A vacuum head needs a soft edge that seals on the uneven top of a filled plastic sack, which is about 390 mm wide along the head's long side. The skirt hangs from a flat aluminium rim, 230 x 330 mm outside with 80 mm corners and 22 mm wide. A ring of 224 x 324 mm and 30 mm high clamps it from below, stopped by twelve sleeves 8 mm across and 4 mm long; from the head's centre these stand at (±103, 0), (0, ±153), (±103, ±65) and (±83, ±133). A grid 3 mm thick lies under the ring, and the sack is drawn up toward it. Vacuum reaches 67 kPa, in dusty air with traces of oil, at 5 to 40 °C. We use 300 a year, plus spares.

Nitrile suits oily dust and flexes for a long time; at 60 Shore A it follows the folds of a sack yet holds its shape.

The flange at the top is 5 mm thick. The sleeves stop the ring at 4 mm, so the rubber is squeezed by a fifth all round and can't be crushed by a heavy hand. Twelve 8 mm holes let the sleeves through.

The wall is 6 mm thick at the lip and 6.5 mm under the flange, and leans outward, from 238 × 338 mm at the top to 250 × 350 mm at the lip. That spreads the lip as it is pressed down, stays within the sack's width, and gives the mould about 6° of draft. Vacuum pushes the wall inward, where the ring backs it.

At 58 mm high, the skirt leaves roughly 20 mm of free lip below the grid, to take up the sack's unevenness.

It is compression-moulded in one piece, with the mould parting at the lip. For a few hundred a year a simple two-part mould is enough.

The model, in FreeCAD:

```python
"""Suction skirt, lip down. The origin lies on the head's centre line, 207 above the skirt's top."""

import FreeCAD as App
import Part
from FreeCAD import Vector


def corners(width, height):
    return [(sx * width / 2, sy * height / 2) for sx, sy in ((1, 1), (-1, 1), (-1, -1), (1, -1))]


def pair(pitch):
    return [(-pitch / 2, 0), (pitch / 2, 0)]


PLATE_THICKNESS = 15
POST_LENGTH = 165
SHELL_TOP = -PLATE_THICKNESS - POST_LENGTH
SHELL_SIZE = (230, 330)
SHELL_CORNER = 80
SHELL_HEIGHT = 27
SHELL_RIM = 22
SKIRT_TOP = SHELL_TOP - SHELL_HEIGHT
SKIRT_HEIGHT, SKIRT_WALL, SKIRT_FLANGE, SKIRT_GROWTH = 58, 6, 5, (4, 10)  # beyond the shell's outline, at the top and at the lip: 350 x 250
RING_SLEEVE_OUTSIDE = 8
RING_SCREWS = corners(206, 130) + corners(166, 266) + pair(206) + [(0, 153), (0, -153)]


def centred(size, corner, z):
    """Wire of a rectangle with rounded corners, centred on the Z axis."""
    centres = corners(size[0] - 2 * corner, size[1] - 2 * corner)
    arcs = [Part.makeCircle(corner, Vector(x, y, z), Vector(0, 0, 1), 90 * i, 90 * (i + 1))
            for i, (x, y) in enumerate(centres)]
    edges = []
    for arc, following in zip(arcs, arcs[1:] + arcs[:1]):
        edges += [arc, Part.makeLine(arc.Vertexes[-1].Point, following.Vertexes[0].Point)]
    return Part.Wire(edges)


def shell_outline(grow, z):
    return centred([s + 2 * grow for s in SHELL_SIZE], SHELL_CORNER + grow, z)


def skirt_sections(inside):
    """Top and lip of the skirt's outer or inner face."""
    top, lip = (grow - SKIRT_WALL * inside for grow in SKIRT_GROWTH)
    return [shell_outline(top, SKIRT_TOP - SKIRT_FLANGE * inside), shell_outline(lip, SKIRT_TOP - SKIRT_HEIGHT)]


skirt = Part.makeLoft(skirt_sections(inside=False), True, True)
skirt = skirt.cut(Part.makeLoft(skirt_sections(inside=True), True, True))
skirt = skirt.cut(Part.Face(shell_outline(-SHELL_RIM, SKIRT_TOP)).extrude(Vector(0, 0, -SKIRT_FLANGE)))
skirt = skirt.cut([Part.makeCylinder(RING_SLEEVE_OUTSIDE / 2, SKIRT_FLANGE, Vector(x, y, SKIRT_TOP - SKIRT_FLANGE))
                   for x, y in RING_SCREWS])

result = skirt
Part.show(result)
```
